A hand knob at each side of a microscope's lamp head; turning either one raises or lowers the condenser.

- Datum: the head's middle plane, measured outward along the shaft.
- Shaft: 5.95 mm across, ending at 104.8 mm. From 92 mm on it has a flat, 1.5 mm from its axis.
- A fixed bush, 26 mm across, surrounds the shaft up to 56 mm; its end face should be hidden.
- Torque: about 300 N mm, with dry or gloved fingers.
- The knob stays on for life.
- Room temperature, ethanol wipes.
- Annual quantity 800.

The knob must reach back to the bush and still grip the shaft's far end, so it is a long, hollow cup. It runs from 56.5 to 108 mm, and tapers from 35 to 29 mm. At the mean grip radius of about 16 mm, 300 N mm takes 19 N at the fingers; twenty flutes give them hold.

Moulded ABS suits this thin shell, which would waste most of a solid bar. The wall is about 2 mm under the flutes and less than 3 mm between them, and inside and outside taper by over 3 degrees to leave the mould.

Inside, a 10 mm hub has a D-shaped bore, 12 mm deep. The flat carries the torque. The bore has 0.05 mm of room all round at its tightest, for glue, so the hub isn't stretched by a press fit.

CAD program (OpenSCAD, mm):

```openscad
// Condenser knob.

$fn = 96;

PLAY = 0.05;
eps = 0.01;

// A profile of [diameter, z] revolved about z.
module turned(profile) {
    rotate_extrude()
        polygon([for (p = profile) [p[0] / 2, p[1]]]);
}

// A hub for a shaft whose flat carries the torque: with play it is glued, without it is pushed on.
module shaft_hub(shaft, mouth, depth, play = PLAY) {
    draft = 0.55;
    lead = depth * tan(draft) + play;
    flat = 1.5; // from the axis to the shaft's flat

    translate([0, 0, mouth])
        difference() {
            cylinder(h = depth + 1, r1 = 5, r2 = 5 + (depth + 1) * tan(0.6));
            intersection() {
                translate([0, 0, -eps])
                    cylinder(h = depth + eps, r1 = shaft / 2 + lead, r2 = shaft / 2 + play);
                rotate([90, 0, 0])
                    linear_extrude(height = shaft + 2, center = true)
                        polygon([
                            [-shaft, -1],
                            [flat + lead + tan(draft), -1],
                            [flat + play - tan(draft), depth + 1],
                            [-shaft, depth + 1]
                        ]);
            }
        }
}

difference() {
    turned([[35, 56.5], [35, 57.7], [29, 107], [27, 108], [0, 108], [0, 105.5], [23.5, 105.5], [29.4, 56.5]]);
    for (k = [0:19])
        rotate([0, 0, 18 * k + 9])
            translate([17.9, 0, 58])
                rotate([0, -3.4, 0])
                    translate([0, 0, -56.5])
                        turned([[0, 56.5], [1.2, 56.5], [2.6, 58], [2.2, 110], [0, 110]], $fn = 32);
}
shaft_hub(6 - PLAY, 93, 12);
```
